The fixed base of a robot arm holds the swivel reducer and takes in the arm's cables. Datum: swivel axis at the mounting face; x forward, y left, z up.

- Stand below: four M16 on a 260 mm square; 12 mm dowels at (132, 96) and (−132, −96).
- Reducer's fixed carrier: diameter 140, face z 157, eight M10 on 108 entered from below, the first at 22.5° from x, 8 mm dowel at x 54, 6 mm grease hole at y 54.
- Its case turns: diameter 160 from z 166, diameter 190 from z 180. Seal 190 × 210 × 10 round the latter.
- Turret's underside: z 200. With the axis at zero, a 4 mm pin passes through the turret into the base at x 116.
- Fixed cable tube on the axis: diameter 50, collar below the carrier, three M4 on 64, O-ring 50 × 1.5 on top of the collar.
- Socket plate 184 × 164, upright, centre (−165, 14, 98), six M5. Earth strap: one more M5 below it, at (−165, 38, 8).
- Stop pin, 16 mm, in a 22 mm sleeve, at x −123, foot at z 195: 5.4 kN, 12.5 mm up.
- Tilt 1,700 N m, torque 662 N m.
- Floor plate: diameter 255, 4 mm thick, six M4 on 240, all above z 0.
- Grease must reach the reducer's underside.
- Splashes; 300 a year.

The tilt sets the heavy sections. It pulls 4 × 1,700/(8 × 0.108) = 7.9 kN on the worst M10 and 1,700/0.368 = 4.6 kN on the worst M16. The deck under the carrier is 17 mm thick, and the foot is 20 mm thick under the washers.

A drum with a well above, a cable room below and a box at the rear is a job for cores, so the base is a grey iron sand casting, milled from four sides. The drum wall is 12 mm at the foot and 11 mm under the rim. It ends at z 197, 3 mm under the turning turret, and its rim takes the large seal that closes the well.

The stop pin is pressed 26 mm deep into a boss that the core leaves solid. A second solid rib on the left holds the drilled grease way to the reducer's underside and a drain from the well's floor, so neither needs a pipe. The open bottom has a milled recess for a floor plate, which gives access to the M10 screws.

The model, in FreeCAD:

```python
"""Base."""

import FreeCAD as App
import Part
from FreeCAD import Vector
from math import cos, pi, radians, sin, tan

PITCH = {3: 0.5, 4: 0.7, 5: 0.8, 6: 1, 8: 1.25, 10: 1.5, 16: 2}
CLEARANCE = {3: 3.4, 4: 4.5, 5: 5.5, 6: 6.6, 8: 9, 10: 11, 16: 18}
STOCK, DRAFT = 3, 1.5  # on sand castings
LEAD_IN = 0.5
ZERO_PIN = 4  # with an axis at 0, a pin of this size slides through reamed holes of both its links


def facing(way, x=0, y=0, z=0):
    """The placement of a face through (x, y, z) that looks this way."""
    normal = Vector(*[int(way[0] + "1") * (way[1] == k) for k in "XYZ"])
    x_dir = Vector(0, normal.x, 0) if way[1] == "X" else Vector(1, 0, 0)
    return App.Placement(Vector(x, y, z), App.Rotation(x_dir, normal.cross(x_dir), normal, "ZXY"))


def up(z=0):
    return facing("+Z", z=z)


def down(z=0):
    return facing("-Z", z=z)


def offset(at, amount):
    return at * App.Placement(Vector(0, 0, amount), App.Rotation())


def ring(count, pcd, start=0):
    """Places on a bolt circle."""
    return on_circle(pcd, *(start + 360 * k / count for k in range(count)))


def on_circle(pcd, *angles):
    return [(pcd / 2 * cos(radians(a)), pcd / 2 * sin(radians(a))) for a in angles]


def corners(width, height, x=0, y=0):
    return [(x + i * width / 2, y + j * height / 2) for i, j in ((1, 1), (-1, 1), (-1, -1), (1, -1))]


def outline(bends):
    """A closed wire of lines between bends: each is one point, or the start, middle and end of an arc."""
    edges = []
    for k, bend in enumerate(bends):
        edges.append(Part.LineSegment(bends[k - 1][-1], bend[0]).toShape())
        if len(bend) == 3:
            edges.append(Part.Arc(*bend).toShape())
    return Part.Wire(edges)


def rounded(x0, x1, y0, y1, r, z=0):
    """The wire of a rounded rectangle."""
    centres = [(x1 - r, y1 - r), (x0 + r, y1 - r), (x0 + r, y0 + r), (x1 - r, y0 + r)]
    return outline([[Vector(x + r * cos(a * pi / 2), y + r * sin(a * pi / 2), z) for a in (k, k + 0.5, k + 1)]
                    for k, (x, y) in enumerate(centres)])


def turned(points):
    """Revolves a half section (r, z) about Z; a third number rounds that corner."""
    places = [Vector(p[0], 0, p[1]) for p in points]
    bends = []
    for k, point in enumerate(points):
        p = places[k]
        if len(point) == 2:
            bends.append([p])
            continue
        r = point[2]
        u = (places[k - 1] - p).normalize()
        v = (places[(k + 1) % len(places)] - p).normalize()
        half = u.getAngle(v) / 2
        middle = (u + v).normalize() * (r / sin(half) - r)
        bends.append([p + u * (r / tan(half)), p + middle, p + v * (r / tan(half))])
    return Part.Face(outline(bends)).revolve(Vector(0, 0, 0), Vector(0, 0, 1), 360)


def mound(x0, x1, y0, y1, r, z, height, edge, draft=DRAFT):
    """A drafted extrusion with a rounded top edge: what one half of a mould forms."""
    d = height * tan(radians(draft))
    top = z + height
    body = Part.makeLoft([rounded(x0, x1, y0, y1, r, z), rounded(x0 + d, x1 - d, y0 + d, y1 - d, r - d, top)], True, True)
    return body.makeFillet(edge, [e for e in body.Edges if e.CenterOfMass.z > top - 0.001])


def placed(tool, at, spots=((0, 0),)):
    return [tool.transformed((at * App.Placement(Vector(x, y, 0), App.Rotation())).toMatrix()) for x, y in spots]


def prism(wire, at, height):
    return placed(Part.Face(wire).extrude(Vector(0, 0, height)), at)[0]


# Machined features. Their placement lies on the finished face and looks out of the metal;
# rise is the metal above it that goes too.


def face(at, wire, rise=2 * STOCK):
    return [prism(wire, at, rise)]


def bore(at, d, depth=0, spots=((0, 0),), rise=0):
    return placed(Part.makeCylinder(d / 2, depth + rise, Vector(0, 0, -depth)), at, spots)


def seat(at, d, depth, lead=LEAD_IN):
    """A bore (H7) with a chamfer at its mouth."""
    r = d / 2
    return placed(turned([(0, -depth), (r, -depth), (r, -lead), (r + lead, 0), (0, 0)]), at)


def spot(at, d, spots=((0, 0),), rise=2 * STOCK):
    return bore(at, d, 0, spots, rise)


def drilled(at, d, depth, spots=((0, 0),)):
    return bore(at, d, depth, spots)


def piloted(at, d, depth, spots, pilot_d, beyond):
    """A blind hole, with what is drilled for its tap or reamer."""
    r, pilot_r = d / 2, pilot_d / 2
    return placed(turned([(0, -depth - beyond), (pilot_r, -depth - beyond), (pilot_r, -depth), (r, -depth), (r, 0), (0, 0)]),
                  at, spots)


def reamed(at, d, depth, spots=((0, 0),), through=False):
    return bore(at, d, depth, spots) if through else piloted(at, d, depth, spots, d - 0.2, 1)


def tapped(at, d, depth, spots=((0, 0),), pitch=0):
    pitch = pitch or PITCH[d]
    return piloted(at, d, depth, spots, d - pitch, 3 * pitch)


FACE_GROOVE = (2, 1.15)
BASE_BOLTS = corners(260, 260)
BASE_DOWELS = [(132, 96), (-132, -96)]
PIN_D = 16
PIN_SEAT = 26
SWIVEL_BUFFER_D = 22
STOP_R1, PIN_Z = 123, 195
BASE_W, BASE_FOOT_T, BASE_R, BASE_H, BASE_WALL = 300, 22, 142, 197, 12
WELL_R, WELL_Z, DECK_UNDER_Z = 102, 161, 140  # the well that the swivel reducer stands in
WELL_SEAL = (190, 210, 10)  # shuts the well, and runs on the reducer's flange
CARRIER_Z, CARRIER_D, CARRIER_BOLTS, CARRIER_DOWEL = 157, 140, ring(8, 108, 22.5), [(54, 0)]
TUBE_D = 50
TUBE_SCREWS = ring(3, 64)
FLOOR_D = 256
FLOOR_Z = 7
FLOOR_SCREWS = ring(6, 240, 30)
BOX_X, BOX_Y, BOX_Z, BOX_W, BOX_H, BOX_RIM = -165, 14, 98, 184, 164, 14  # the connector box
BOX_FACE = facing("-X", BOX_X, BOX_Y, BOX_Z)
BOX_WINDOW = rounded(BOX_RIM - BOX_W / 2, BOX_W / 2 - BOX_RIM, BOX_RIM - BOX_H / 2, BOX_H / 2 - BOX_RIM, 8)
BOX_SCREWS = [*corners(BOX_W - 16, BOX_H - BOX_RIM), *on_circle(BOX_H - BOX_RIM, 90, -90)]
STRAP_ON_BASE = (-24, -90)
STOP_SEAT = facing("+Z", -STOP_R1, 0, PIN_Z)
STOP_BOSS, STOP_BOSS_Z = rounded(-STOP_R1 - 19, -90, -15, 15, 12), PIN_Z - PIN_SEAT - 8
SWIVEL_ZERO = [(116, 0)]  # the pin comes down through the turret into the rim
SWIVEL_INLET, WELL_DRAIN, GREASE_RISER = facing("+Y", 0, BASE_R - 5, 149), facing("+Y", -24, BASE_R - 4, WELL_Z + 1), [(0, 54)]
BASE_RIB, DRAIN_L = rounded(-38, 14, 46, BASE_R, 6), 58  # the drain starts from a sump in the well's floor
DECK_HOLE = facing("+Z", 28, -122, BASE_H - 1)  # for a tube clip; a screw closes it
GREASE_PLUG = dict(d=10, pitch=1)


def grease_port(at, depth, d=6, rise=2 * STOCK):
    return [spot(at, 18, rise=rise), tapped(at, depth=9, **GREASE_PLUG), drilled(offset(at, -10), d, depth - 10)]


BASE_CUTS = [
    face(down(), rounded(-175, 155, -155, 155, 5)),
    bore(down(), FLOOR_D, FLOOR_Z),
    tapped(down(FLOOR_Z), 4, 9, FLOOR_SCREWS),
    drilled(up(BASE_FOOT_T - 2), CLEARANCE[16], BASE_FOOT_T - 2 + STOCK, BASE_BOLTS),
    reamed(down(), 12, BASE_FOOT_T, [(x, -y) for x, y in BASE_DOWELS], True),
    bore(down(DECK_UNDER_Z), 138, rise=4),
    drilled(up(CARRIER_Z), CLEARANCE[10], CARRIER_Z - DECK_UNDER_Z, CARRIER_BOLTS),
    tapped(down(DECK_UNDER_Z), 4, 9, TUBE_SCREWS),
    bore(down(DECK_UNDER_Z), TUBE_D + 2 * FACE_GROOVE[0], FACE_GROOVE[1]),
    *grease_port(SWIVEL_INLET, 87, 8), drilled(up(CARRIER_Z), 6, CARRIER_Z - SWIVEL_INLET.Base.z, GREASE_RISER),
    drilled(WELL_DRAIN, 8, DRAIN_L), spot(up(WELL_Z - 4), 12, [tuple(offset(WELL_DRAIN, -DRAIN_L).Base)[:2]], 8),
    seat(up(BASE_H), *WELL_SEAL[1:]),
    bore(up(WELL_Z), CARRIER_D + 16, rise=4),
    seat(up(WELL_Z), CARRIER_D, WELL_Z - CARRIER_Z),
    seat(up(CARRIER_Z), TUBE_D, CARRIER_Z - DECK_UNDER_Z),
    reamed(up(CARRIER_Z), 8, 10, CARRIER_DOWEL),
    spot(up(BASE_FOOT_T - 2), 32, BASE_BOLTS),
    spot(STOP_SEAT, SWIVEL_BUFFER_D + 2), reamed(STOP_SEAT, PIN_D, PIN_SEAT), reamed(up(BASE_H), ZERO_PIN, 7, SWIVEL_ZERO),
    spot(DECK_HOLE, 11), tapped(DECK_HOLE, 5, 7.5),
    face(BOX_FACE, rounded(-BOX_W / 2 - 12, BOX_W / 2 + 12, -BOX_Z - 8, BOX_H / 2 + 12, 11)),
    tapped(BOX_FACE, 5, 10, [*BOX_SCREWS, STRAP_ON_BASE])]


def blend(body, added, r):
    """Fuses these two and fillets the corners between them."""
    fused = body.fuse(added).removeSplitter().Solids[0]
    seams = []
    for e in fused.Edges:
        middle = Part.Vertex(e.valueAt((e.FirstParameter + e.LastParameter) / 2))
        if all(s.Shells[0].distToShape(middle)[0] < 0.001 for s in (body, added)):
            seams.append(e)
    return fused.makeFillet(r, seams)


def base_outside():
    foot = mound(-BASE_W / 2, BASE_W / 2, -BASE_W / 2, BASE_W / 2, 20, -STOCK, BASE_FOOT_T + STOCK, 2)
    drum = turned([(0, 10), (BASE_R + 6, 10), (BASE_R + 6, BASE_FOOT_T - 1), (BASE_R, BASE_FOOT_T + 2, 6), (BASE_R - 4, BASE_H, 5), (0, BASE_H)])
    box = mound(BOX_X - 6, -74, BOX_Y - BOX_W / 2 - 5, BOX_Y + BOX_W / 2 + 5, 8, -STOCK, 188, 4, 1.1)
    return blend(foot.fuse(drum).removeSplitter(), box, 2)


def base_room():
    inner, ceiling, under = BASE_R - BASE_WALL, BASE_H - 14, DECK_UNDER_Z - STOCK
    room = prism(BOX_WINDOW, offset(BOX_FACE, -85), 95)
    room = room.cut(Part.makeCylinder(WELL_R + 16, BASE_H))
    room = room.fuse(turned([
        (0, -8), (111, -8), (111, BASE_FOOT_T, 4), (inner, BASE_FOOT_T, 8), (inner - 3, ceiling, 5), (WELL_R + 11, ceiling, 5),
        (WELL_R + 10, under + 5, 12), (70, under + 5), (62, under), (21, under), (21, WELL_Z + 8), (0, WELL_Z + 8)])).removeSplitter()
    for wire, z in ((STOP_BOSS, STOP_BOSS_Z), (BASE_RIB, under + 1)):
        room = room.cut(prism(wire, up(z), BASE_H - z))
    return room


def base_well():
    return turned([(0, WELL_Z + STOCK), (74, WELL_Z + STOCK), (82, WELL_Z - 2), (WELL_R - 1, WELL_Z - 2, 5), (WELL_R + 1, BASE_H + 5), (0, BASE_H + 5)])


base = base_outside().cut(base_well()).cut(base_room())
for tools in BASE_CUTS:
    base = base.cut(tools)

result = base.removeSplitter()
Part.show(result)
```
